Two hand openings in the sides of a drone's plastic cover, 176 × 30 mm with R8 corners, need removable lids that keep rain out; at 120 drones a year that makes 240. Round each opening the cover is flat over 220 × 54 mm, and a soft foam gasket, 1.5 mm thick when free, lies on it. Four fixed collars of 4.6 mm diameter, on a rectangle of 194 × 34 mm centred on the opening, stand 1.1 mm proud of the cover and take 2.2 mm tapping screws with 4.2 mm heads; the lid bears no load but the gasket's.

A flat lid is the simplest thing that covers a flat opening, but it needs stiff edges to seal, so it is laser-cut from 0.91 mm aluminium 5052, folded along both long edges and anodised against rain.

At 208 × 46 mm it overlaps the opening by 16 mm at the ends and 8 mm along the sides, and stays inside the cover's flat. The ends need more because the collars stand there. The flanges' free corners have R3, so they don't catch gloves.

The four 2.5 mm holes are smaller than the collars. The screws therefore clamp metal on collar, and the foam is always pressed from 1.5 to 1.1 mm there, however hard they are tightened.

The weak spot is the long edge: the screws are 194 mm apart, and so thin a sheet, if flat, can't press the foam between them. Even soft foam pushes back with about 15 kPa when pressed by a quarter, which is 0.24 N/mm on two strips 8 mm wide. With I = 46 × 0.91³ / 12 = 2.9 mm⁴, that would bow a flat lid by 5 × 0.24 × 194⁴ / (384 × 70000 × 2.9) = 22 mm. It would rise the whole 0.4 mm, the foam in the middle wouldn't be pressed at all, and a flat lid couldn't be relied on to keep rain out. Both long edges are therefore folded outward into flanges 10 mm high, and the lid is still 46 mm wide outside; I is then about 410 mm⁴, and the bow 5 × 0.24 × 194⁴ / (384 × 70000 × 410) = 0.15 mm. The flanges stand 5 mm from the screws' axes, which leaves room for a driver. The cover must be stiffened too, for below each opening its wall is a strip of ABS only 14 mm high and 2 mm thick. With I = 14 × 2³ / 12 = 9.3 mm⁴, half the foam's push would bow that inward by 0.12 × 176⁴ / (384 × 2300 × 9.3) = 14 mm even with its ends held fast, and the foam would again not be pressed. The cover's designer is therefore asked to glue an aluminium tube 8 × 8 × 1 mm, 184 mm long, inside this strip, right behind the foam; with I = 230 mm⁴ it bows by 5 × 0.12 × 184⁴ / (384 × 70000 × 230) = 0.11 mm, so the foam in the middle stays pressed by at least 0.14 mm. Until the cover has that tube, the lid can't be relied on to keep rain out. A spray test must show whether that is enough, and must wet the upper flange too, which gathers rain along the foam. More screws would slow down service.

CAD program (OpenSCAD, mm):

```openscad
// Service panel.

$fn = 96;

HATCH_W = 208;
HATCH_H = 46;
HATCH_T = 0.91;
FLANGE_H = 10;  // height over all
BEND_R = 1;     // the folds' inside radius
STRIP_X = 97;
STRIP_PITCH = 34;
HATCH_HOLES = [for (u = [-STRIP_X, STRIP_X], v = [-STRIP_PITCH / 2, STRIP_PITCH / 2]) [u, v]];
CLEARANCE = [[2.2, 2.5], [2.5, 2.9], [2.9, 3.3], [3, 3.4], [4, 4.5], [6, 6.4], [12, 12.3]];
CORNER_R = 3;
eps = 0.1;

module rounded_rectangle(w, h, r) {
    offset(r = r) square([w - 2 * r, h - 2 * r], center = true);
}

// a channel that opens outward; the foam lies under z = 0
module channel_profile() {
    translate([0, FLANGE_H])
        difference() {
            rounded_rectangle(HATCH_H, 2 * FLANGE_H, BEND_R + HATCH_T);
            rounded_rectangle(HATCH_H - 2 * HATCH_T, 2 * (FLANGE_H - HATCH_T), BEND_R);
            translate([-HATCH_H, 0]) square([2 * HATCH_H, 2 * FLANGE_H]);
        }
}

difference() {
    intersection() {
        rotate([90, 0, 90])
            linear_extrude(HATCH_W + 2 * eps, center = true)
                channel_profile();
        // the flanges' free corners
        rotate([90, 0, 0])
            linear_extrude(HATCH_H + 2 * eps, center = true)
                rounded_rectangle(HATCH_W, 2 * FLANGE_H, CORNER_R);
    }
    for (p = HATCH_HOLES)
        translate(p)
            cylinder(d = lookup(2.2, CLEARANCE), h = 4 * HATCH_T, center = true);
}
```
